Coolant mist is drawn at about 400 m³/h through a flexible hose to a filter. The last stretch crosses over a motor inside a sheet-metal cover and needs a rigid duct. Distances run forward from the front face of the filter's plate.

- The plate is 2 mm steel with an 86 mm hole. The duct is welded on round it and carried by it alone.
- The hose has a 90 mm bore and a 2.5 mm wall. It comes in through the cover's front wall, whose inner face is at 156 mm, and must push at least 40 mm over the duct, under a 12 mm wide clip.
- The duct stays behind that wall.
- The motor's top lies 61 mm below the duct's axis, from 38 to 118 mm.
- Painted together with the plate; 60 a year.

The hose's bore sets the outside at 90 mm. A plain tube with a 2 mm wall then has an 86 mm bore, flush with the hole in the plate, so no step collects liquid. The wall matches the plate's thickness, which makes the weld easy. Air moves through it at 0.111 m³/s / 0.0058 m² = 19 m/s.

I saw it to 148 mm. That ends 8 mm behind the cover's front wall and leaves ample length for 40 mm of hose and the clip. Its underside passes 16 mm above the motor, and the hose pushed over it still clears by 13 mm.

S235 tube welds to the steel plate and takes the same powder coat. A bead at the end would hold the hose better, but the clip is enough for a fan's slight suction, so the ends stay square.

CAD program (FreeCAD, mm):

```python
"""Mist duct."""

import FreeCAD as App
import Part
from FreeCAD import Vector

TOWER_X = (-1115, -955)
DUCT = 90
PIPE_WALL = 2


def length(ends):
    return abs(ends[1] - ends[0])


height = length(TOWER_X) - 12
outside = Part.makeCylinder(DUCT / 2, height)
inside = Part.makeCylinder(DUCT / 2 - PIPE_WALL, height)

result = outside.cut(inside)
Part.show(result)
```
